- Holds a hanging drone motor in the floor of a hollow arm pod.
- Datum: the motor's axis, with z = 0 at the pod floor's underside and z upward.
- Pod floor: 1.4 mm thick, 60.2 mm opening. M3 screws pass it at 33.2 mm radius, at ±115° from the outward direction; a drain hole lies at 180°.
- Motor: its top face at z = 13 has four M3 threads on a 30 mm circle at 45°, and a 19 mm pilot 1.5 mm high.
- The motor's four air openings are curved slots 8 mm wide at 18.5 mm radius, 32° between end centres, at 0, 90, 180 and 270°. The one at 180° also takes the leads, in a plastic bush that keeps them off the metal.
- The motor's bell, 56 mm across, turns between z = 6 and −23.5.
- Loads: 55 N upward and 1.38 N·m.
- Must lead heat away; rain and spray.
- 480 per year.

The motor's face lies above the pod floor and most of its bell below, so the mount is an inverted cup with a flange at its mouth. Thrust pushes that flange up against the floor, which keeps the bond in compression.

Nearly every surface is round about the motor's axis, so it is turned from 6061 aluminium, which also conducts the heat; vents and screw holes are milled afterwards.

The cup is 60 mm outside and 58 mm inside. Its 1 mm wall leaves 1 mm round the turning bell. The 2 mm roof has a 19 mm hole for the motor's pilot, four 3.4 mm screw holes, and four vents that repeat the motor's openings. With one vent given to the leads, about 400 mm² stays open for air.

The flange is 75 mm wide and 2 mm thick. Three 3.4 mm holes continue the pod's two screw holes and its drain. From its rim a skirt 1 mm thick reaches down to z = −10.

The model, in FreeCAD:

```python
"""Motor mount."""

import math
import FreeCAD as App
import Part
from FreeCAD import Vector

CLEAR = {2: 2.4, 3: 3.4, 4: 4.5}
POD_HOLE_R, CAP_SCREW_AT, DRAIN_AT = 33.2, (115, -115), 180  # through mount and pod floor
MOUNT_D, MOUNT_SKIRT, MOUNT_FLANGE, MOUNT_WALL = 75, 10, 2, 1
CUP_BORE, CUP_D, CUP_ROOF, CUP_TOP = 58, 60, 13, 15
MOTOR_SCREW_R = 15
VENT_R, VENT_W, VENT_ARC = 18.5, 8, 32  # air and phase leads
TUBE_D = 19


def polar(radius, angle, centre=(0, 0)):
    return centre[0] + radius * math.cos(math.radians(angle)), centre[1] + radius * math.sin(math.radians(angle))


def vent_outline(z, angle):
    r = VENT_W / 2
    start, end = angle - VENT_ARC / 2, angle + VENT_ARC / 2
    outer_start = Vector(*polar(VENT_R + r, start), z)
    outer_end = Vector(*polar(VENT_R + r, end), z)
    inner_start = Vector(*polar(VENT_R - r, start), z)
    inner_end = Vector(*polar(VENT_R - r, end), z)
    arcs = [
        Part.Arc(outer_start, Vector(*polar(VENT_R + r, angle), z), outer_end),
        Part.Arc(outer_end, Vector(*polar(r, end + 90, polar(VENT_R, end)), z), inner_end),
        Part.Arc(inner_end, Vector(*polar(VENT_R - r, angle), z), inner_start),
        Part.Arc(inner_start, Vector(*polar(r, start - 90, polar(VENT_R, start)), z), outer_start),
    ]
    return Part.Face(Part.Wire([arc.toShape() for arc in arcs]))


def ring_of(radius, z, count=4, start=45):
    return [Vector(*polar(radius, start + 360 * k / count), z) for k in range(count)]


def bore(places, d, depth):
    """Cylinders that go down from the places."""
    return [Part.makeCylinder(d / 2, depth, place - Vector(0, 0, depth)) for place in places]


def turned(*outline):
    """The solid of revolution of (radius, z) corners."""
    points = [Vector(r, 0, z) for r, z in outline]
    face = Part.Face(Part.makePolygon(points + points[:1]))
    return face.revolve(Vector(0, 0, 0), Vector(0, 0, 1), 360)


def pod_holes(z, angles=(*CAP_SCREW_AT, DRAIN_AT)):
    """The two screws, which also hold the pod's cap, and the drain for rain that gets into the pod."""
    return [Vector(*polar(POD_HOLE_R, angle), z) for angle in angles]


MOUNT_OUTSIDE = [(CUP_D / 2 - 0.5, CUP_TOP), (CUP_D / 2, CUP_TOP - 0.5), (CUP_D / 2, 0), (MOUNT_D / 2 - 0.6, 0), (MOUNT_D / 2, -0.6), (MOUNT_D / 2, -MOUNT_SKIRT)]
MOUNT_INSIDE = [(MOUNT_D / 2 - MOUNT_WALL, -MOUNT_SKIRT), (MOUNT_D / 2 - MOUNT_WALL, -MOUNT_FLANGE), (CUP_BORE / 2, -MOUNT_FLANGE), (CUP_BORE / 2, CUP_ROOF),
                (TUBE_D / 2 + 0.3, CUP_ROOF), (TUBE_D / 2, CUP_ROOF + 0.3), (TUBE_D / 2, CUP_TOP)]

mount = turned(*MOUNT_OUTSIDE, *MOUNT_INSIDE)
vents = [vent_outline(CUP_ROOF, angle).extrude(Vector(0, 0, CUP_TOP - CUP_ROOF)) for angle in (0, 90, 180, 270)]
mount = mount.cut(vents)
mount = mount.cut(bore(ring_of(MOTOR_SCREW_R, CUP_TOP), CLEAR[3], CUP_TOP - CUP_ROOF))
mount = mount.cut(bore(pod_holes(0), CLEAR[3], MOUNT_FLANGE))

result = mount
Part.show(result)
```
